The control gear of a laboratory machine, about 6 kg on two 1,000 mm DIN rails, needs a mounting plate between two rear posts whose inner faces are 1,310 mm apart. Each post has a vertical slot for M6 nuts; the plate's mounting face must lie 87.5 mm in front of the slot's centre line, so that devices 115 mm deep clear the rear cover. The rails run level, 190 mm apart, with M4 fixings at the middle and 480 mm to either side, and robot controllers end 80 mm below the lower rail's centre; the plate must be earthed, and 25 are needed a year.

One sheet with a flange folded at each end spans the posts and sets the depth, without brackets. It is 2 mm galvanised DX51D, laser-cut. The zinc needs no paint, so the earth lug gets bare metal.

The plate is 1,310 mm wide and 325 mm high. Its lower edge is 65 mm below the lower rail's centre, 15 mm clear of the controllers. The 105 mm flanges reach 17.5 mm past the slot line, with two M6 holes in each.

Seven 5.4 mm holes take pressed-in M4 nuts: six for the rails and one for earth. The rails can then be fitted from the device side, with no nut to hold behind. There is no flange along the long edges. The two rails, screwed down at three points each, stiffen the plate lengthwise.

CAD program (CadQuery, mm):

```python
"""Electrical panel. The mounting face is y = 0 and looks to -Y, the way the flanges run; in the machine the plate is turned half round, so that -Y here is the rear. z is the height above the floor."""

import cadquery as cq

CELL_W = 1400
CELL_D = 1000
P = 45  # module of the slotted profile
INNER_X = CELL_W / 2 - P  # inner faces of the posts
PANEL_Y, PANEL_Z, PANEL_T, PANEL_FLANGE = 800, (490, 815), 2, 105  # PANEL_Y is the mounting face's distance from the machine's front
DIN_Z = (745, 555)
DIN_SCREWS = (-480, 0, 480)
CLEAR = {2.5: 2.9, 3: 3.4, 4: 4.5, 5: 5.5, 6: 6.6, 8: 9, 10: 11}

PANEL_BOLTS = [(CELL_D - 2.5 * P, z) for z in (PANEL_Z[0] + 40, PANEL_Z[1] - 40)]
EARTH_AT = (-560, sum(DIN_Z) / 2)

t = PANEL_T
height = PANEL_Z[1] - PANEL_Z[0]
base = cq.Workplane("XY", origin=(0, -PANEL_FLANGE, PANEL_Z[0]))

# square bends of one thickness' inner radius
inside = (
    base.box(2 * (INNER_X - t), PANEL_FLANGE, height, centered=(True, False, False))
    .edges("|Z and >Y")
    .fillet(t)
)
panel = (
    base.box(2 * INNER_X, PANEL_FLANGE + t, height, centered=(True, False, False))
    .edges("|Z and >Y")
    .fillet(2 * t)
    .cut(inside)
)

flange_holes = (
    cq.Workplane("YZ")
    .pushPoints([(PANEL_Y - y, z) for y, z in PANEL_BOLTS])
    .circle(CLEAR[6] / 2)
    .extrude(INNER_X, both=True)
)
plate_holes = (
    cq.Workplane("XZ")
    .pushPoints([(a, z) for a in DIN_SCREWS for z in DIN_Z] + [EARTH_AT])
    .circle(5.4 / 2)
    .extrude(-t)
)

result = panel.cut(flange_holes).cut(plate_holes)
```
